The rotary platter of a machine table has 360 one-degree lines round its rim, and the user needs a fixed mark to read them by. The rim's radius is 63.5 mm, and the lines start at the platter's underside and run 4 to 6 mm up. Level with that underside, the housing has a flat pad centred at radius 72 mm, 9 mm radially by 16 mm across. It has two 2.5 mm rivet holes 9 mm apart across the radius. The mark must not touch the turning rim. Nothing loads it except stray chips and a wiping rag, and it gets wet with coolant. We build 1,500 tables a year.

One-degree lines on this rim are only 1.1 mm apart, so the mark needs a sharp point close to them. I make it a flat arrow whose tip stops at radius 64 mm, 0.5 mm from the rim. Behind the tip it matches the 9 × 16 mm pad, with its corners rounded to 2 mm for the wiping hand. The tip stays sharp.

At 0.8 mm thick it points at the lower ends of the lines and leaves the rest in view. Two 2.7 mm holes take the rivets and stop it turning.

Stainless sheet resists coolant without a coating. The part is flat, so laser cutting gives the whole form, and tumbling takes off the burrs.

The part in CadQuery (millimetres):

```python
"""Platter index. A flat arrow that points at the platter's scale."""

import cadquery as cq

EDGE = 0.5
RIVET_HOLE = 2.7
SHEET = 0.8
INDEX_R = 72
INDEX_SIZE = (9, 16)
INDEX_RIVETS = 9
PLATTER_D = 127
INDEX_HOLES = [(INDEX_R, side * INDEX_RIVETS / 2) for side in (-1, 1)]

(length, width), tip = INDEX_SIZE, PLATTER_D / 2 + EDGE
index = (
    cq.Workplane("XY")
    .polyline([(tip, 0), *[(INDEX_R + x * length / 2, y * width / 2) for x, y in ((-1, -1), (1, -1), (1, 1), (-1, 1))]])
    .close()
    .extrude(SHEET)
    .edges("|Z exc <X")
    .fillet(2)
    .faces(">Z")
    .workplane(origin=(0, 0, 0))
    .pushPoints(INDEX_HOLES)
    .hole(RIVET_HOLE)
)

result = index
```
